Between the base gear of a robot arm and its torque sensor we need a flange that also closes the grease room. It turns with the arm and passes 270 N m rated, 484 at peak.

Take the gear's output face as zero, plus away from the gear.

- Gear: 110 across, bore 85, sixteen M5 threads on a 100 circle. The threads begin at −14, behind clearance holes. The bore is free to −2.5, where the wave generator turns. Round its mouth an O-ring of 0.8 cord lies in a rebate, 87.2 across and 0.62 deep, and seals on your face.
- Motor shaft: 26 across, ends at +3.5 and turns inside. Its lip seal is 34 × 4, from −2 to +2.
- Torque sensor: its 76 mm hub sits at +13 and centres on a 25 mm bore, 2 mm deep for you. It takes eight M8 screws on a 58 circle, each midway between two M5s, and two opposite 5 mm dowels on a 67 circle, midway between M8s and placed within 0.015. Its spokes, outside the hub, may touch nothing.
- Cable sleeve: 20 across, pressed in from the sensor's side.

The next link leaves a bore of 146. Yearly need: 300.

The M8 threads sit in this part and must bear full tightening, so I take 7075-T6. Spigot, seal seat and bore are turned in one chucking, and the holes follow on the mill.

The disc is 114 across and 12 thick. A 2 mm spigot of 84.96 centres it in the gear. The sixteen M5 heads are sunk 5.5 mm, which leaves 6.5 mm of metal under them and keeps them below the sensor. At peak each must hold 484/(0.05 × 16) = 605 N by friction.

Only a 76 mm land, 1 mm high, touches the sensor, so its spokes stay free. The M8 threads go right through, 15 mm, and open into the grease room, so their screws must be sealed with thread locker. The dowel holes are 6 mm deep.

The bore steps from 34 for the seal to 27 round the shaft's tip, then to 20 for the sleeve. Two millimetres behind the seal give the tip its room.

The part in build123d (millimetres):

```python
"""Output flange 32. z = 0 is the drive's mounting face; the gear's output face, the brief's zero, lies at z = 46."""

import math
from collections import namedtuple
from dataclasses import dataclass, replace
from build123d import *

SLIP = 0.04  # comes off a pilot or spigot
LEAD_IN = 0.5
PITCH = {2: 0.4, 3: 0.5, 4: 0.7, 5: 0.8, 6: 1.0, 8: 1.25, 10: 1.5}
CLEARANCE = {3: 3.4, 4: 4.5, 5: 5.5, 6: 6.5, 8: 9, 10: 11}
HEAD_D = {3: 5.5, 4: 7, 5: 8.5, 6: 10, 8: 13, 10: 16}
SEAL_W = 4
BRAKE_PILOT = 1.5
MOTOR_WALL = 7.5
WINDING_GAP = 1.5
SPIGOT_H = 2
TIP_ROOM = 2  # behind the output's seal, for the shaft's lead-in
PLATE_T = 6.5
PLATE_SPIGOT = 4
MESH_SETBACK = 2.5
RING_OFFSET = 1
GENERATOR_HUB = 7
GENERATOR_RECESS = 3.5
SENSOR_LAND = 1
SENSOR_SPIGOT = 2
SPLINE_SCREWS = 16
PCB_T = 1.6
SPACER_SHORT = 3
SPACER_ENCODER = 8
ENCODER_SHIM = 0.3  # under the board's spacers; chosen from 0.1 to 0.5 to suit the measured magnet ring, so that the air gap holds within 0.05
MAGNET_T = 2.7
ENCODER_CHIP_H = 0.9
ENCODER_AIR = 0.4
MAGNET_GAP = ENCODER_SHIM + SPACER_ENCODER - ENCODER_CHIP_H - ENCODER_AIR - MAGNET_T  # from the brake to the magnet ring
LEAD_ANGLE, LEAD_WAY = 40, 6  # motor and brake leads pass the board at this angle from its screws
SnapRing = namedtuple("SnapRing", "groove groove_w t width")  # type SW, without lugs


@dataclass(frozen=True)
class Core:
    """What several sizes of drive share along the axis: diameters, and the brake's length."""
    name: str
    shaft: float
    shaft_bore: float
    bearing: float
    seal: float
    sleeve: float
    sleeve_bore: float
    brake: float
    brake_length: float
    brake_circle: float
    magnet: float
    board: float
    lead_circle: float
    pole_pairs: int
    pole_w: float
    snap: SnapRing

    post = property(lambda c: c.brake_circle / 2)
    brake_disc = property(lambda c: c.lead_circle - LEAD_WAY - 3)  # a wall stays between it and the motor's leads
    nose = property(lambda c: c.bearing + 6)
    tail = property(lambda c: c.shaft - 1)
    magnet_bore = property(lambda c: c.shaft - 1.5)
    master_track = property(lambda c: 2 * c.pole_pairs * c.pole_w / math.pi)


LARGE = Core("large", 30, 23, 42, 37, 20, 16, 76, 17, 64, 56, 84, 67, pole_pairs=64, pole_w=1.28, snap=SnapRing(29, 1.6, 1.5, 2.3))
SMALL = Core("small", 20, 15.5, 32, 26, 14, 11, 52, 14, 45, 34.5, 64, 43, pole_pairs=32, pole_w=1.5, snap=SnapRing(19.2, 1.3, 1.2, 1.75))
NECKS = {LARGE: replace(LARGE, name="neck", shaft=26, seal=34), SMALL: replace(SMALL, name="small neck", shaft=18, seal=24)}


@dataclass(frozen=True)
class Sensor:
    """A spoked torque sensor: its hub is bolted and pinned to the gear, its rim to the next link's web.
    The spokes are narrow and deep: torque bends them sideways, to between 0.3 and 1.4 mV/V at the drive's rated torque, and they are stiff against tilt."""
    name: str
    core: Core
    d: float
    t: float
    hub: float
    window: float
    spoke: float
    spoke_length: float
    spoke_slot: float
    hub_circle: float
    rim_circle: float
    screw: int
    dowel: int
    web: float
    hub_dowel: tuple

    opening = property(lambda s: s.rim_circle - HEAD_D[s.screw] - 4)
    spigot = property(lambda s: s.core.sleeve + 5)
    spoke_r = property(lambda s: (s.hub + s.window) / 2)
    hub_holes = property(lambda s: bolt_circle(s.hub_circle, 8))
    hub_dowels = property(lambda s: bolt_circle(s.hub - 9, 2))
    rim_holes = property(lambda s: bolt_circle(s.rim_circle, 8))
    dowel_hole = property(lambda s: [(s.rim_circle / 2, 0)])


SENSOR_LARGE = Sensor("large", LARGE, 122, 15, 76, 8, 6, 16, 6, 58, 109, 8, 4, 10, (5, 12))


@dataclass(frozen=True)
class Drive:
    """Hollow servo drive with a hat-type strain wave gear. z = 0 is its mounting face, +z its output. Drives of one kit share shaft and sleeve."""
    size: int
    sensor: Sensor
    kit: str
    d: float
    circle: float
    screw: int
    screws: int
    stator: float
    stator_length: float
    flange_t: float
    brim_t: float
    race: float
    race_w: float
    flex: float
    spline: float
    spline_w: float
    spline_circle: float
    output_t: float
    ratio: int

    core = property(lambda d: d.sensor.core)
    brake = property(lambda d: "large" if d.kit == "long" else d.kit)
    body = property(lambda d: d.stator + 2 * MOTOR_WALL)
    pilot = property(lambda d: d.body + 2)
    rotor = property(lambda d: max(round(0.62 * d.stator), d.core.bearing))  # the front bearing passes through the stator
    brim_bore = property(lambda d: d.circle - 2 * d.screw - 1)
    spline_bore = property(lambda d: d.flex + 3)
    holes = property(lambda d: bolt_circle(d.circle, d.screws))
    dowel_hole = property(lambda d: [(d.circle / 2, 0)])
    spline_holes = property(lambda d: bolt_circle(d.spline_circle, SPLINE_SCREWS))
    plate_holes = property(lambda d: bolt_circle(d.stator + MOTOR_WALL + 0.5, 4, 15))
    lead = property(lambda d: polar(d.stator / 2 - 4, 180 + LEAD_ANGLE))
    earth = property(lambda d: polar(d.body / 2 - 3.2, -LEAD_ANGLE))
    front = property(lambda d: NECKS[d.core])
    # Stations toward the output
    z_race = property(lambda d: d.flange_t + d.brim_t)
    z_pilot = property(lambda d: d.flange_t + d.brim_t - 0.8)
    z_spline = property(lambda d: d.z_race + d.race_w + RING_OFFSET)
    z_output = property(lambda d: d.z_spline + d.spline_w)
    z_sensor = property(lambda d: d.z_output + d.output_t + SENSOR_LAND)
    z_seal = property(lambda d: d.z_output - SPIGOT_H)
    z_tip = property(lambda d: d.z_seal + SEAL_W + TIP_ROOM - 0.5)
    z_link = property(lambda d: d.z_sensor + d.sensor.t)
    z_web = property(lambda d: d.z_link + d.sensor.web)
    z_generator = property(lambda d: (d.z_spline - GENERATOR_HUB, d.z_output - MESH_SETBACK - GENERATOR_RECESS))  # between its two snap rings
    z_neck = property(lambda d: d.z_generator[1] + GENERATOR_RECESS)
    # Stations toward the encoder
    z_wall = property(lambda d: -d.stator_length - 2 * WINDING_GAP)
    z_plate = property(lambda d: d.z_wall - PLATE_SPIGOT)
    z_brake = property(lambda d: d.z_plate - PLATE_T)
    z_bearing = property(lambda d: d.z_brake - BRAKE_PILOT)
    z_back = property(lambda d: d.z_brake - d.core.brake_length)
    z_magnet = property(lambda d: d.z_back - MAGNET_GAP)
    z_board = property(lambda d: d.z_back - ENCODER_SHIM - SPACER_ENCODER)
    z_bracket = property(lambda d: d.z_board - PCB_T - SPACER_SHORT)


DRIVE_32 = Drive(32, SENSOR_LARGE, "large", d=142, circle=132, screw=5, screws=12, stator=104, stator_length=23, flange_t=5, brim_t=4,
                 race=116, race_w=22, flex=82, spline=110, spline_w=14, spline_circle=100, output_t=12, ratio=160)
Z = Vector(0, 0, 1)


def polar(r, degrees):
    return r * math.cos(math.radians(degrees)), r * math.sin(math.radians(degrees))


def bolt_circle(d, count, start=None):
    start = 180 / count if start is None else start
    return [polar(d / 2, start + 360 * k / count) for k in range(count)]


def point(place, x=0, y=0, z=0):
    return (place * Pos(x, y, z)).position


def way(place, direction):
    return point(place, *direction) - place.position


def chamfered(profile):
    """A closed profile of (diameter, z) or (diameter, z, chamfer), as (radius, z) with the chamfers cut."""
    corners, out = [Vector(p[0] / 2, p[1]) for p in profile], []
    for k, (p, here) in enumerate(zip(profile, corners)):
        beside = (corners[k - 1], corners[(k + 1) % len(corners)])
        out += [here + (q - here).normalized() * p[2] for q in beside] if len(p) > 2 else [here]
    return [(v.X, v.Y) for v in out]


def turned(profile, at=Location(), mode=Mode.ADD):
    """Feature: the profile revolved about the z axis of at."""
    with BuildSketch(Plane.XZ) as section:
        Polygon(*chamfered(profile), align=None)
    revolve(section.sketch.moved(at), Axis(at.position, way(at, Z)), mode=mode)


def raised(sketch, z0, z1, at=Location(), mode=Mode.ADD, taper=0):
    """Feature: a flat sketch extruded from z0 to z1 in the frame at."""
    extrude(sketch.moved(at * Pos(0, 0, z0)), z1 - z0, dir=way(at, Z), taper=taper, mode=mode)


def discs(points, d):
    with BuildSketch() as sketch:
        with Locations(*points):
            Circle(d / 2)
    return sketch.sketch


Holes = namedtuple("Holes", "kind d points start end blind", defaults=[False])


def pilot_drill(holes):
    """The drill before a tap or reamer, and how much deeper than that tool it goes in a blind hole."""
    return (holes.d - PITCH[holes.d], 2.5 * PITCH[holes.d]) if holes.kind == "tap" else (holes.d - 0.2, 0.5)


def drilled(patterns, at=Location(), mode=Mode.SUBTRACT):
    """Feature: patterns of holes along the z axis of at."""
    for holes in patterns:
        raised(discs(holes.points, holes.d), holes.start, holes.end, at, mode)
        if holes.blind:
            d, beyond = pilot_drill(holes)
            raised(discs(holes.points, d), holes.start, holes.end + math.copysign(beyond, holes.end - holes.start), at, mode)


def turned_piece(profile, holes=()):
    with BuildPart() as piece:
        turned(profile)
        drilled(holes)
    return piece.part


def counterbored(m, points, face, through):
    """A cap screw's head sunk in at one face, and its shank through to the other."""
    floor = face + math.copysign(m + 0.5, through - face)
    return [Holes("drill", CLEARANCE[m], points, face, through), Holes("counterbore", HEAD_D[m] + 0.5, points, face, floor)]


def output_bore(d):
    """Through an output flange toward the gear: the cable sleeve's seat, room for the shaft's tip, and the seal's seat."""
    c, floor = d.front, d.z_seal + SEAL_W
    return [(c.sleeve, d.z_sensor + SENSOR_SPIGOT, LEAD_IN), (c.sleeve, floor + TIP_ROOM), (c.shaft + 1, floor + TIP_ROOM), (c.shaft + 1, floor), (c.seal, floor), (c.seal, d.z_seal, LEAD_IN)]


def sensor_seat_holes(d):
    """Where an output flange carries the torque sensor; the screws' grip bears the torque, and two dowels keep the sensor's zero."""
    s, (dowel, length) = d.sensor, d.sensor.hub_dowel
    return [Holes("tap", s.screw, s.hub_holes, d.z_sensor, d.z_seal), Holes("ream", dowel, s.hub_dowels, d.z_sensor, d.z_sensor - length / 2, True)]


def output_flange_holes(d):
    return [*counterbored(d.screw, d.spline_holes, d.z_sensor - SENSOR_LAND, d.z_output), *sensor_seat_holes(d)]


d = DRIVE_32

s, face, tip = d.sensor, d.z_sensor - SENSOR_LAND, d.z_sensor + SENSOR_SPIGOT

result = turned_piece([(d.spline_bore - SLIP, d.z_seal, 0.3), (d.spline_bore - SLIP, d.z_output), (d.spline + 4, d.z_output, LEAD_IN),
                     (d.spline + 4, face, LEAD_IN), (s.hub, face), (s.hub, d.z_sensor), (s.spigot - SLIP, d.z_sensor), (s.spigot - SLIP, tip, 0.3),
                     *output_bore(d)], output_flange_holes(d))
```
